The battery hatch of a survey drone needs something to hold its front edge down; two screws hold the rear. Take the front edge of the shell's opening as datum.

- Shell and hatch are both 1.2 mm thick. The hatch's edge lies 1 mm behind the datum.
- Near the datum the skin falls toward the nose at about 22° to the hatch's plane.
- The hatch goes home forward and down, at 35° to that plane.
- The frame under the shell leaves a gap 25 mm wide on the centreline, reaching 6 mm ahead of the datum.

In a 34 m/s dive, suction lifts the front edge with about 15 N. The part stays on the hatch, and crews open it at every battery change, from -20 to 45 °C. We need 120 a year.

The part has to slip under the shell with the hatch's own movement and then hold 15 N.

I make it a plate 24 mm wide, which leaves 0.5 mm on each side in the frame's gap. It is 2 mm thick and follows the inside of the hatch for almost 19 mm. That gives about 440 mm² of glue. Spread evenly, 15 N loads it to only 0.03 MPa, but the tip of the part lies 15 mm ahead of the glue's middle. A pull there adds 15 × 15 / 1,400 mm³ = 0.16 MPa at the glue's front edge. That makes 0.19 MPa in all, still little for a structural glue.

From there a lip runs 5 mm forward at 35°, the direction in which the hatch slides. It falls more steeply than the shell above it, so it enters without scraping. Across its slope the lip is about 1.8 mm thick. With 15 N at its tip it sees 15 × 5 / 12.5 mm³ = 6 MPa, which PA12 bears easily.

The upper face curves two ways and the lip bends off it. Powder printing makes both without a tool. The surface stays bare for bonding.

CAD program (CadQuery, mm):

```python
"""Battery hatch tongue, in the plane of the hatch's rim. The origin is the middle of the opening: the nose points to -y, z is up, and the datum lies at y = -145."""

import math
import cadquery as cq

BOND = 0.15  # glue line
DRAFT = 3
BODY_WALL = 1.2
BODY_ROWS = [  # y, half width, depth, height, fullness
    (-465, 9, 9, 9, 2), (-445, 38, 29, 35, 2.2), (-420, 56, 39, 54, 2.3), (-375, 75, 50, 77, 2.3), (-305, 91, 60, 97, 2.3),
    (-210, 99, 69, 109, 2.3), (-100, 100, 78, 111, 2.3), (0, 98, 85, 107, 2.3), (180, 88, 93, 95, 2.3), (300, 74, 84, 83, 2.3),
    (450, 53, 67, 67, 2.2), (560, 40, 48, 53, 2.1), (650, 32, 36, 42, 2.1), (740, 27, 28, 32, 2), (824, 23, 23, 23, 2), (840, 23, 23, 23, 2)]
NOSE, STERN = BODY_ROWS[0][0], BODY_ROWS[-1][0]
LINING = BODY_WALL + BOND  # where what is bonded inside the shell begins
HATCHES = {  # the plane of its rim, length, half the pitch of its screws, shell
    "battery": (cq.Location((0, -260, 53), (6, 0, 0)), 290, 45, 1),
    "avionics": (cq.Location((0, 220, 65), (-5, 0, 0)), 350, 30, 1),
    "payload": (cq.Location((0, 30, -35), (180, 0, 0)), 210, 78, -1)}  # this one has its screws at the front
FRAME_LAP = 11
TONGUE_W, TONGUE_REACH, TONGUE_SLOPES = 24, 5, {"battery": 35, "avionics": 5, "payload": 12}  # a hatch slides in along its tongue


def around(middle, size):
    return middle - size / 2, middle + size / 2


def curve(points):
    return cq.Edge.makeSpline(points, parameters=list(range(len(points))))


def between(rows, at):
    """The row at a station, on curves that pass through the given rows and never overshoot them."""
    rates = [[(v - u) / (b[0] - a[0]) for u, v in zip(a, b)] for a, b in zip(rows, rows[1:])]
    slopes = [rates[0], *([2 * p * q / (p + q) if p * q > 0 else 0 for p, q in zip(a, b)] for a, b in zip(rates, rates[1:])), rates[-1]]
    k = min(max(sum(row[0] <= at for row in rows) - 1, 0), len(rows) - 2)
    h = rows[k + 1][0] - rows[k][0]
    t = (at - rows[k][0]) / h
    return [(1 + 2 * t) * (1 - t) ** 2 * a + t * (1 - t) ** 2 * h * p + t * t * (3 - 2 * t) * b + t * t * (t - 1) * h * q
            for a, b, p, q in zip(rows[k], rows[k + 1], slopes[k], slopes[k + 1])]


def body_row(y):
    _, *squares, fullness = between([(r[0], r[1] ** 2, r[2] ** 2, r[3] ** 2, r[4]) for r in BODY_ROWS], y)
    return *(math.sqrt(max(v, 1)) for v in squares), fullness


def body_point(y, turn, side):
    """A point of the fuselage's skin, turn radians round from the left seam, above (1) or below (-1) it."""
    half, depth, height, n = body_row(y)
    high = height if side > 0 else depth
    across, up = math.cos(turn), abs(math.sin(turn))
    reach = (abs(across) ** n + up ** n) ** (-1 / n)
    return cq.Vector((half - math.tan(math.radians(DRAFT)) * high * up * reach) * across * reach, y, side * high * up * reach)


def body_normal(y, turn, side):
    across = body_point(y, min(turn + 0.001, math.pi), side) - body_point(y, max(turn - 0.001, 0), side)
    return (body_point(y + 0.2, turn, side) - body_point(y - 0.2, turn, side)).cross(across).normalized() * side


def body_inside(y, turn, side, inset):
    """The point inset from the skin, in the same station."""
    normal = body_normal(y, turn, side)
    point = body_point(y, turn, side) - cq.Vector(normal.x, 0, normal.z) * (inset / (1 - normal.y ** 2))
    return cq.Vector(point.x, y, point.z if 0 < turn < math.pi else 0)


def body_arc(y, side, inset=0.0):
    return [body_inside(y, math.pi * k / 16, side, inset) for k in range(17)]


def body_stations(start=NOSE, end=STERN):
    """Stations that crowd toward nose and stern, where the skin turns fastest."""
    middle, reach = (NOSE + STERN) / 2 + 4, (STERN - NOSE) / 2 + 6
    first, last = (math.asin((y - middle) / reach) for y in (start, end))
    count = max(round((last - first) / 0.045), 6)
    return [middle + reach * math.sin(first + (last - first) * k / count) for k in range(count + 1)]


def body_layer(side, outer=0.0, inner=BODY_WALL, start=NOSE, end=STERN):
    """What lies between two depths under the skin of one half."""
    pairs = [(body_arc(y, side, outer), body_arc(y, side, inner)) for y in body_stations(start, end)]
    return cq.Solid.makeLoft([
        cq.Wire.assembleEdges([curve(a), cq.Edge.makeLine(a[-1], b[-1]), curve(b), cq.Edge.makeLine(b[0], a[0])])
        for a, b in pairs])


def hatch_layer(name, outer, inner):
    """The fuselage between two depths under its skin, round a hatch and in the hatch's own plane."""
    plane, length, _, side = HATCHES[name]
    start, end = around(plane.toTuple()[0][1], length + 2 * FRAME_LAP + 24)
    return body_layer(side, outer, inner, start, end).moved(plane.inverse)


name = "battery"

front, slope = -HATCHES[name][1] / 2 - 0.3, math.radians(TONGUE_SLOPES[name])
tongue = cq.Workplane(obj=hatch_layer(name, LINING, LINING + 2)).intersect(
    cq.Workplane("XY").box(TONGUE_W, 20, 80, centered=(True, False, False)).translate((0, front, 0)))
reach = cq.Solid.extrudeLinear(
    tongue.faces("<Y").val(), cq.Vector(0, -math.cos(slope), -math.sin(slope)) * TONGUE_REACH)

result = tongue.union(cq.Workplane(obj=reach))
```
